A small laboratory robot has three belt-driven slides. This part ties each slide's carrier to its belt.

- Datum: the carrier's flat face, and on it the line midway between the belt's two runs.
- Carrier: two 3.4 mm holes on that line, 14 mm apart; it is 3, 6 or 8 mm thick.
- Belt: endless, 2 mm round-tooth pitch, 6 mm wide, teeth inward. Its edges lie 5 and 11 mm from the carrier's face.
- The run to be held has its back 6.7 mm from the line. The other run's tooth tips pass 5.4 mm from the line on the opposite side and must stay free.
- A fixed plate lies 13 mm from the carrier's face.
- Pull: 26 N in normal use, 50 N at peak, both ways.
- The belt must go in without being cut.
- Dry indoor use; 450 a year.

An endless belt can only enter from the side, so the clamp has a slit open toward the fixed plate. Ten teeth at 2 mm pitch fill the belt's gaps. At 50 N each takes 5 N, or about 1.4 MPa on a flank 0.6 mm high and 6 mm wide, which PA12 bears easily.

Such fine teeth in a blind slit 7.3 mm deep are awkward to mill. Sintering from nylon powder makes them directly, and 450 a year don't call for a mould.

The body is 24 x 14.5 x 12 mm. That leaves 1 mm to the fixed plate and 1.4 mm to the returning run's teeth. Two 2.3 mm holes take thread-forming screws through the carrier, so no inserts are needed. The slit's floor lies 0.3 mm beyond the belt's edge.

The model, in CadQuery:

```python
"""Belt clamp. About the line between the pulleys, on the face that seats on its carrier; the belt is pushed sideways into the toothed slit."""

import math
import cadquery as cq

TOOTH_PITCH, PULLEY_TEETH, BELT_W, BELT_LINE = 2, 20, 6, 5  # GT2; the belt runs 5 off its plate
PULLEY_R = PULLEY_TEETH * TOOTH_PITCH / (2 * math.pi)
CLAMP_FACE = 13
CLAMP_PITCH = 14

root, crest = PULLEY_R - 1, PULLEY_R - 0.4
teeth = [(TOOTH_PITCH * (k + 0.5) + u, v) for k in range(-5, 5) for u, v in ((-0.5, root), (-0.35, crest), (0.35, crest), (0.5, root))]

slit = (
    cq.Workplane("XY", origin=(0, 0, -CLAMP_FACE))
    .polyline([(-13, root), *teeth, (13, root), (13, PULLEY_R + 0.4), (-13, PULLEY_R + 0.4)])
    .close()
    .extrude(BELT_LINE + BELT_W / 2 + 0.3)
)
holes = cq.Workplane("XY").rarray(CLAMP_PITCH, 1, 2, 1).circle(2.3 / 2).extrude(-CLAMP_FACE)

clamp = (
    cq.Workplane("XY", origin=(0, (10.5 - 4) / 2, 1 - CLAMP_FACE))
    .box(24, 10.5 + 4, CLAMP_FACE - 1, centered=(True, True, False))
    .edges("|Z")
    .fillet(1.5)
    .cut(slit)
    .cut(holes)
)

result = clamp
```
